Water can leak through a kitchen machine's lid onto the electrics below. A roof is needed over them that sheds it into slots in the floor.

Datum: x = 0 mid-box, y = 0 at the rear face of an upright wall, z = 0 on the electrics' shelf.

- Wall: 1.5 mm steel, with 4.5 mm holes at x ±140, z 90.5. Screws go in from the front.
- Shelf: ends at y 106.5, where it is rounded and turns down to the floor. The floor slots begin at y 107.5 and are 10 mm wide; they lie at x −155 to −95, −85 to −25, 40 to 100 and 110 to 170.
- Electrics: x −195 to 193, up to 57 mm high, with leads up to 75 mm. They need air, and most leads leave by the rear.
- Switch blocks hang from the lid behind y 115. When the lid comes off they pass over the roof at z 106.
- A fitter takes the roof off for service, from the front.
- Load: its own weight and drips.
- 800 a year, one a machine.

Only the wall offers a fixing, so the roof hangs from it like a shelf, 108 mm deep. With no load but drips, 1 mm aluminium is enough. It weighs about 141 g, a third of the same part in steel, and needs no plating in the wet. It is cut by laser and bent twice.

The front flange is 16 mm high and holds two pressed-in M4 nuts, so the fitter works from the front alone. From there the roof falls 5°, from z 99.5 to 90. That stays under the path of the switch blocks and well above the leads.

A lip 6.5 mm high turns down at the rear. Its outer face stands at y 108, so water drips off there instead of creeping back underneath. A drop some 5 mm wide reaches to y 105 and brushes the shelf's edge, but that is rounded and leads it down behind the shelf. Slots lie under 240 mm of the lip's 412; elsewhere the water stands on the floor until it spreads to one, 51 mm off at most.

The width of 412 mm covers the electrics by at least 11 mm at each end. The ends stay open for air.

The model, in CadQuery:

```python
"""Drip cover. x is the brief's; y and z run from the front and the underside of the machine's box, so y is 225.5 mm more than in the brief and z 20.5 mm more."""

import math
import cadquery as cq

CLINCH_HOLE = 5.4  # for M4 self-clinching nuts
BULKHEAD_Y = 224
BULKHEAD_T = 1.5
SHELF_Y = 332
ROOF_W, ROOF_T, ROOF_Z, ROOF_FALL, ROOF_END, ROOF_FLANGE = 412, 1, 120, 5, SHELF_Y + 1.5, 16  # the drip cover over the shelf
ROOF_SCREWS = [(x, ROOF_Z - 9) for x in (-140, 140)]

front, low = BULKHEAD_Y + BULKHEAD_T, ROOF_Z - ROOF_FLANGE
eaves = ROOF_Z - (ROOF_END - front) * math.tan(math.radians(ROOF_FALL))


def hood(inset):
    """The solid block under the cover's outside, with its roof and flanges moved in by inset."""
    fall = math.radians(ROOF_FALL)
    drop, shift = inset / math.cos(fall), inset * math.tan(fall)
    return (
        cq.Workplane("YZ")
        .polyline([
            (ROOF_END - inset, low),
            (ROOF_END - inset, eaves + shift - drop),
            (front + inset, ROOF_Z - shift - drop),
            (front + inset, low),
        ])
        .close()
        .extrude(ROOF_W / 2, both=True)
        .edges("|X and (not <Z)")
        .fillet(2 * ROOF_T - inset)
    )


screw_holes = (
    cq.Workplane("XZ", origin=(0, front, 0))
    .pushPoints(ROOF_SCREWS)
    .circle(CLINCH_HOLE / 2)
    .extrude(-ROOF_T)
)
cover = hood(0).cut(hood(ROOF_T)).cut(screw_holes)

result = cover
```
